- Closes one end of a linear axis and takes the blow when the carriage overruns.
- Datum: the base's end face, on the centre line; z from the machine bed, mm.
- Base: M5 threads at y ±45 and ±65, z 7, and at y ±69.5, z 17. Two 4 mm dowels at y ±55, z 7 stand out 5.
- Two dampers on the inner side at y ±34, z 34.5, each with an M5 stud 9 long.
- Sheet cover above: underside at z 48.5, folds 95 apart inside, M5 screws at y ±27.5, 7.5 out from the datum face. Each fold has a clearance hole for an M3 screw at z 45, equally far out.
- Side guard at y 75: M3 screw at z 29, also 7.5 out.
- Worst load: 4.6 kN outward, shared by the dampers.
- It must not touch the bed.
- 500 a year.

The dampers push well above the screws, so the plate works in bending. It is weakest level with the lower screws, where notch, counterbores, dowel hole and slot leave 31 mm of width. Even with no help from the upper screws, 4,600 × 27.5 = 127 Nm gives a 15 mm plate 109 MPa there; 6061-T6 yields at about 240. The thickness also gives the damper studs 10.5 mm of blind thread.

I mill it from plate, as the holes enter from several sides.

- The lower edge stands 0.5 above the bed, so the base alone sets the height.
- The riser is 94.5 wide and fits between the cover's folds.
- Screw heads sink 5.3 into the outer face.
- One dowel enters a round hole, the other a slot 1 mm longer, so their spacing cannot jam the plate.
- The middle has a notch 72 wide up to z 12.5, and there are M3 threads in the riser's sides.

The part in build123d (millimetres):

```python
"""End plate. Its inner face is x = 0."""

import math
from build123d import *

THREAD_PITCH = {2.5: 0.45, 3: 0.5, 4: 0.7, 5: 0.8, 12: 1, 16: 1.5}
TAP_DRILL = {2.5: 2.05, 3: 2.5, 4: 3.3, 5: 4.2}
CLEARANCE = {2.5: 2.9, 3: 3.4, 4: 4.5, 5: 5.5}
RUN_OUT = 3  # pitches of drilled hole under a blind thread
LEAD_IN = 0.3  # chamfer at the mouth of a dowel hole
REAM_STOCK, REAM_CLEAR = 0.2, 0.5  # a dowel hole is drilled this much smaller and deeper
DOWEL_SLIP, DOWEL_SLOT = 0.03, 1  # what drops over two dowels has an oversize hole and a slot this much longer
WIDTH = 150
RELIEF_W = 72  # between the feet
SIDE_DEEP = 6.5
END_T = 15
END_BOTTOM_Z = 0.5  # clear of the bed
END_SHOULDER_Z = 37.5
END_RISER_W = 94.5
END_CORNER_R, END_SHOULDER_R = 2, 3
NOTCH_Z, NOTCH_R = 12.5, 3.5
END_SCREWS = ((45, 7), (65, 7), (69.5, 17))  # y, z of the M5 screws, class 8.8, mirrored
END_SINK_D, END_SINK = 9.5, 5.3
END_DOWEL_D, END_DOWEL_L, END_DOWEL_Y, END_DOWEL_Z = 4, 12, 55, 7
END_DOWEL_IN, END_DOWEL_SPARE = 7, 1.5  # its length in the base; room behind each end
END_SIDE_Z = 29  # M3 hole in each side
BUFFER_Y = 34
BUFFER_Z = 34.5
BUFFER_DEEP = 10.5
COVER_Z = 50
COVER_T = 1.5
COVER_SCREW_Y = 27.5
COVER_DEEP = 10  # M5 thread in the end plate
FOLD_HOLE_Z = 45  # M3 hole through each end of the folds
END_TOP_Z = COVER_Z - COVER_T
END_DOWEL_DEEP = END_DOWEL_L - END_DOWEL_IN + END_DOWEL_SPARE
SIDES = (-1, 1)
LEFT = (-1, 0, 0)
RIGHT = (1, 0, 0)
FAR = (0, 1, 0)
END_HOLES = [(s * y, z) for s in SIDES for y, z in END_SCREWS]
END_DOWELS = [(s * END_DOWEL_Y, END_DOWEL_Z) for s in SIDES]  # hole, slot
BUFFER_HOLES = [(0, s * BUFFER_Y, BUFFER_Z) for s in SIDES]


def facing(way, points):
    """A place at each point, with its z along way: out of a hole, or toward a screw's head."""
    return [Plane(origin=p, z_dir=way).location for p in points]


def tapped_hole(d, deep):
    CounterBoreHole(TAP_DRILL[d] / 2, d / 2, deep, depth=deep + RUN_OUT * THREAD_PITCH[d])


def dowel_hole(d, deep, over=0):
    CounterSinkHole((d + over) / 2, d / 2 + LEAD_IN, depth=deep, counter_sink_angle=90)
    Hole((d - REAM_STOCK) / 2, deep + REAM_CLEAR)


def dowel_slot(d, deep):
    """The room of a slot along x for the second dowel, with its mouth at z = 0."""
    with BuildPart() as room:
        with BuildSketch():
            SlotCenterToCenter(DOWEL_SLOT, d + DOWEL_SLIP)
        extrude(amount=-deep)
        with BuildSketch():
            SlotCenterToCenter(DOWEL_SLOT, d + DOWEL_SLIP + 2 * LEAD_IN)
        extrude(amount=-LEAD_IN, taper=45)
    return room.part


def corners(sketch, points):
    return [v for v in sketch.vertices() if any(math.dist((v.X, v.Y), p) < 0.01 for p in points)]


def end_plate_outline():
    """The end plate across (y, z)."""
    half = [(RELIEF_W / 2, NOTCH_Z), (RELIEF_W / 2, END_BOTTOM_Z), (WIDTH / 2, END_BOTTOM_Z), (WIDTH / 2, END_SHOULDER_Z),
            (END_RISER_W / 2, END_SHOULDER_Z), (END_RISER_W / 2, END_TOP_Z)]
    with BuildSketch() as outline:
        Polygon(*half, *[(-y, z) for y, z in half[::-1]], align=None)
        for (y, z), radius in ((half[0], NOTCH_R), (half[2], END_CORNER_R), (half[3], END_SHOULDER_R), (half[5], END_CORNER_R)):
            fillet(corners(outline, [(y, z), (-y, z)]), radius)
    return outline.sketch


slot = dowel_slot(END_DOWEL_D, END_DOWEL_DEEP)
with BuildPart() as plate:
    extrude(Plane.YZ * end_plate_outline(), amount=END_T)
    with Locations(*facing(RIGHT, [(END_T, y, z) for y, z in END_HOLES])):
        CounterBoreHole(CLEARANCE[5] / 2, END_SINK_D / 2, END_SINK, depth=END_T)
    with Locations(*facing(LEFT, [(0, *END_DOWELS[0])])):
        dowel_hole(END_DOWEL_D, END_DOWEL_DEEP, DOWEL_SLIP)
    with Locations(Plane((0, *END_DOWELS[1]), FAR, LEFT)):
        add(slot, mode=Mode.SUBTRACT)
    with Locations(*facing(LEFT, BUFFER_HOLES)):
        tapped_hole(5, BUFFER_DEEP)
    for s in SIDES:
        with Locations((END_T / 2, s * COVER_SCREW_Y, END_TOP_Z)):
            tapped_hole(5, COVER_DEEP)
        with Locations(*facing((0, s, 0), [(END_T / 2, s * WIDTH / 2, END_SIDE_Z), (END_T / 2, s * END_RISER_W / 2, FOLD_HOLE_Z)])):
            tapped_hole(3, SIDE_DEEP)

result = plate.part
```
